This part joins the last joint of a massage robot's arm to its tool and closes the gap round the turning joint, in plain view of the guest. Measured from the joint's seam, the joint's output ring is 75.9 mm across and ends in a flat face at 24 mm, with four M3 threads on a 69 mm circle at 45° to the tool's pin; the fixed wrist shell, 86 mm across, ends 0.5 mm behind the seam. The tool needs an ISO 9409-1-50-4-M6 face at 46 mm and a way through the middle for a 3.5 mm cable, and it brings up to 100 N from any side, 100 mm beyond that face; 500 parts are needed a year.

Everything here is round about one axis, so I turn the part from 6061-T6 bar in two chuckings and drill it. Chrome gives the visible band a hard, bright face.

A 38 mm radius recess, 5 mm deep, centres the part on the output ring. A 4 mm web rests on the ring's face and takes four M3 screws. Side load gives 100 × 0.122 = 12.2 Nm at that face, which is about 110 N on the most loaded screw.

In front stands a 63 mm boss with the standard's 31.5 mm pilot bore, four M6 threads 12 mm deep and a reamed 6 mm pin hole. The pilot runs right through, so the cable passes. The M3 heads just clear the boss.

A 3 mm thick skirt, 86 mm across, runs back over the output ring to 0.5 mm from the seam. That leaves 1 mm to the wrist shell, so the two never rub.

The part in CadQuery (millimetres):

```python
"""Tool flange. The bright band and the standard flange in one."""

import cadquery as cq

FLANGE_REACH = 107
SEAM = 0.5
J7_SEAM = 61
BAND_R = 43
BAND_LENGTH = 28
FLANGE_FACE, FLANGE_SCREW_R = FLANGE_REACH - J7_SEAM, 34.5
RING = (11, 24)
RING_R = 38
PITCH = {6: 1}
CLEAR = {3: 3.4}


def cutter(d, depth, small, deep):
    """A blind hole of size d, over a drilled one that is deep to the drill's shoulder."""
    return (
        cq.Workplane("XZ")
        .polyline([
            (0, 0),
            (d / 2, 0),
            (d / 2, -depth),
            (small / 2, -depth),
            (small / 2, -deep),
            (0, -deep - 0.364 * small / 2),
        ])
        .close()
        .revolve(360, (0, 0), (0, 1))
        .val()
    )


section = [
    (BAND_R - 3, SEAM),
    (BAND_R, SEAM),
    (BAND_R, BAND_LENGTH),
    (31.5, BAND_LENGTH),
    (31.5, FLANGE_FACE),
    (15.75, FLANGE_FACE),
    (15.75, RING[1]),
    (RING_R, RING[1]),
    (RING_R, RING[1] - 5),
    (BAND_R - 3, RING[1] - 5),
]

flange = cq.Workplane("XZ").polyline(section).close().revolve(360, (0, 0), (0, 1))

# Chamfers: the band's mouth, the flange's face, the band's outside, the ring's seat
flange = flange.faces("<Z").edges(cq.selectors.RadiusNthSelector(0)).chamfer(0.3)
flange = flange.faces(">Z").edges("%CIRCLE").chamfer(0.5)
flange = flange.edges("%CIRCLE").edges(cq.selectors.RadiusNthSelector(-1)).chamfer(0.5)
flange = (
    flange.edges("%CIRCLE")
    .filter(lambda e: abs(e.radius() - RING_R) < 0.01 and e.Center().z < RING[1] - 1)
    .chamfer(0.4)
)

# Clearance for the M3 flange screws
screws = (
    cq.Workplane("XY", origin=(0, 0, BAND_LENGTH))
    .polarArray(FLANGE_SCREW_R, 45, 360, 4)
    .circle(CLEAR[3] / 2)
    .extrude(-(BAND_LENGTH - RING[1] + 1))
)

# ISO 9409-1-50-4-M6
tap = cutter(6, 12, 6 - PITCH[6], 12 + 3 * PITCH[6])
taps = (
    cq.Workplane("XY", origin=(0, 0, FLANGE_FACE))
    .polarArray(25, 45, 360, 4)
    .eachpoint(lambda loc: tap.moved(loc))
)
pin = cq.Workplane(obj=cutter(6, 7, 6 - 0.2, 7 + 0.5)).translate((25, 0, FLANGE_FACE))

for tool in screws.vals() + taps.vals() + pin.vals():
    flange = flange.cut(tool)

result = flange
```
